Beside each tube door of a diffusion furnace, an operator in gloves sets an exhaust damper by a quarter turn, against the friction of its gland. The knob goes on an 8 mm spindle that stands 17 mm out of a flat steel wall and has a flat 0.5 mm deep over its last 15 mm, square to the damper's blade, which lies level when open and upright when shut. It must not rub on the wall, it has to go on and come off from the front, as the spindle is put through the wall first, and it lives in warm clean-room air where paint could shed; 80 are needed a year.

Stainless 303 turns well and needs no paint, so the knob is turned from bar, tumbled and polished.

Its blind bore is 8.1 mm wide and 15 mm deep. The spindle's end meets the bottom of the bore and so holds the knob 2 mm off the wall. A 20 mm hub, 12 mm long, carries a 32 mm rim: the rim's back is then 14 mm from the wall, so gloved fingers can grip the rim clear of it. The rim's edges are bevelled.

An M4 set screw bears on the spindle's flat, so the knob can't slip round and comes off with one hexagon key. The screw sits 6 mm from the hub's end, where the key reaches it behind the rim, and has nearly 6 mm of wall to thread into. The wall hides the blade, and a plain round knob wouldn't show the damper's position, so an operator could leave the exhaust shut unawares. A groove 2 mm wide and 1 mm deep therefore runs right across the front face, in line with the set screw: it lies as the blade does, level for open and upright for shut. It leaves 6 mm of metal over the bore, and is milled before the knob is tumbled, which takes off its burrs.

The part in CadQuery (millimetres):

```python
"""Damper knob. Its origin is the middle of the hub's end, 2 off the wall; z points away from the wall."""

import cadquery as cq

SPINDLE_D = 8
DAMPER_KNOB = (32, 22)


def turned(profile):
    """Revolves a profile of (diameter, place along the axis)."""
    points = [(d / 2, s) for d, s in profile]
    return cq.Workplane("XZ").polyline(points).close().revolve(360, (0, 0, 0), (0, 1, 0))


KNOB_BORE, KNOB_BORE_L, KNOB_SET_Z = SPINDLE_D + 0.1, 15, 6
KNOB_GROOVE_W, KNOB_GROOVE_DEPTH = 2, 1  # in line with the set screw, it lies as the damper's blade does
DAMPER_KNOB_PROFILE = [(0, 0), (20, 0), (20, 12), (DAMPER_KNOB[0] - 2, 12), (DAMPER_KNOB[0], 13), (DAMPER_KNOB[0], DAMPER_KNOB[1] - 2), (DAMPER_KNOB[0] - 4, DAMPER_KNOB[1]), (0, DAMPER_KNOB[1])]


def make_damper_knob():
    bore = cq.Workplane("XY").circle(KNOB_BORE / 2).extrude(KNOB_BORE_L)
    set_screw = cq.Workplane("YZ", origin=(0, 0, KNOB_SET_Z)).circle(4 / 2).extrude(-10)
    groove = cq.Workplane("XY", origin=(0, 0, DAMPER_KNOB[1])).box(DAMPER_KNOB[0], KNOB_GROOVE_W, 2 * KNOB_GROOVE_DEPTH)
    return turned(DAMPER_KNOB_PROFILE).cut(bore).cut(set_screw).cut(groove)


result = make_damper_knob()
```
